Where a servo's lead leaves its case, water must stay out and a 30 N tug mustn't reach the solder joints. Distances run inward from the end wall's outer face; heights are from the wires' middle.

1. Lead: three wires side by side, each 1.6 mm across.
2. The wall has a notch 5.8 mm wide, open at the top, with its floor at −1.3 mm. A metal case closes it at +1.5 mm.
3. The cover's lip, from 1.15 to 2.0 mm in and up to +2.8 mm, is cut away at the notch. The seam's sealing ring needs support there.
4. Inside, two ribs centred 4.2 mm in have their tops at −1.6 mm. The control board lies above them at +3.0 mm.
5. Outside, the lead is bent in use; up to 6 mm is free.
6. 20,000 a year.

One soft piece can seal the notch, grip the lead and support it outside. I mould it in silicone of 70 Shore A round a core bar, which forms the wires' channel. A much softer grade would seal too, but grip the lead too weakly.

The neck is 6.2 × 3.0 mm, so the notch squeezes it by 0.2 mm at each side and at the floor. A flange outside stops it from being pushed in. A step on the neck fills the gap in the cover's lip, so the sealing ring is backed all the way round.

Inside is a block 4.2 mm long and 5.4 mm high. The space between ribs and board is 4.6 mm, so closing the case squeezes the block by 0.8 mm and clamps the lead. The wire holes are 1.4 mm for 1.6 mm wires, which adds grip. I estimate 45 N in all, to be tested.

Outside, a nose tapers to 5.8 × 2.6 mm and ends 4.95 mm from the wall, so the wires don't bend sharply at the edge.

The model, in FreeCAD:

```python
"""Grommet. Its origin lies in the outer face of the end wall."""

import math

import FreeCAD as App
import Part
from FreeCAD import Vector

LENGTH = 40.5
CASE_Z = 5.5
SEAM_WALL = 1.05
LIP_PLAY = 0.1
LIP_T = 0.85
LIP_H = 1.3
LIP_ROOM = 1.5
LIP_OUT = SEAM_WALL + LIP_PLAY
LIP_IN = LIP_OUT + LIP_T
BREAK = 0.1
WIRE_D, LEAD_Z = 1.6, 4.0
NECK_W, NECK_H, NOSE_END, NOSE_W, NOSE_H, NOSE_R = 6.2, 3.0, 25.2, 5.8, 2.6, 0.3
FLANGE_T = 0.8
FLANGE_W = 7.6
FLANGE_H = 4.2
WIRE_GRIP = 0.1
CLAMP_X, CLAMP_L, CLAMP_Z, CLAMP_SQUEEZE = 16.05, 4.2, 2.0, 0.4
BOARD_Z = CASE_Z + LIP_ROOM  # it lies in a pocket of the aluminium case, beyond the bottom cover's lip


def outline(x, points):
    """Closed wire at x through (y, z) points: arc, line, arc, line..., each arc given by three points."""
    p = [Vector(x, y, z) for y, z in points]
    edges = []
    for i in range(0, len(p), 3):
        edges.append(Part.Arc(p[i], p[i + 1], p[i + 2]).toShape())
        edges.append(Part.LineSegment(p[i + 2], p[(i + 3) % len(p)]).toShape())
    return Part.Wire(edges)


def slot(x, width, height):
    r = height / 2
    c = width / 2 - r
    return outline(x, [(c, -r), (c + r, 0), (c, r), (-c, r), (-c - r, 0), (-c, -r)])


def rounded_box(length, width, height, radius, corner):
    """Box with its edges along X rounded."""
    box = Part.makeBox(length, width, height, corner)
    return box.makeFillet(radius, [e for e in box.Edges if e.BoundBox.XLength > length / 2])


def wire_channel(x):
    r = WIRE_D / 2 - WIRE_GRIP
    h = WIRE_D / 6
    d = math.sqrt(r**2 - h**2)
    return Part.Face(outline(x, [
        (WIRE_D - d, -h), (WIRE_D + r, 0), (WIRE_D - d, h),
        (d, h), (0, r), (-d, h),
        (-WIRE_D + d, h), (-WIRE_D - r, 0), (-WIRE_D + d, -h),
        (-d, -h), (0, -r), (d, -h),
    ]))


neck = Part.makeBox(LIP_IN + BREAK, NECK_W, NECK_H, Vector(-LIP_IN - BREAK, -NECK_W / 2, -NECK_H / 2))
flange = rounded_box(FLANGE_T, FLANGE_W, FLANGE_H, 0.5, Vector(0, -FLANGE_W / 2, -FLANGE_H / 2))

# a step that carries the cover's lip on across the notch, and the block that clamps the lead
step = Part.makeBox(LIP_T + BREAK, NECK_W, CASE_Z + LIP_H - LEAD_Z, Vector(-LIP_IN - BREAK, -NECK_W / 2, 0))
clamp = rounded_box(
    CLAMP_L, FLANGE_W, BOARD_Z + CLAMP_SQUEEZE - CLAMP_Z, 0.5,
    Vector(CLAMP_X - LENGTH / 2 - CLAMP_L / 2, -FLANGE_W / 2, CLAMP_Z - LEAD_Z),
)

nose_x = NOSE_END - LENGTH / 2
nose = Part.makeLoft([slot(FLANGE_T, NECK_W, NECK_H), slot(nose_x, NOSE_W, NOSE_H)], True, True)
nose = nose.makeFillet(NOSE_R, [e for e in nose.Edges if e.CenterOfMass.x > nose_x - 0.01])

grommet = neck.multiFuse([flange, step, clamp, nose]).removeSplitter()
channel_l = NOSE_END - CLAMP_X
grommet = grommet.cut(wire_channel(-channel_l).extrude(Vector(2 * channel_l, 0, 0)))

result = grommet
Part.show(result)
```
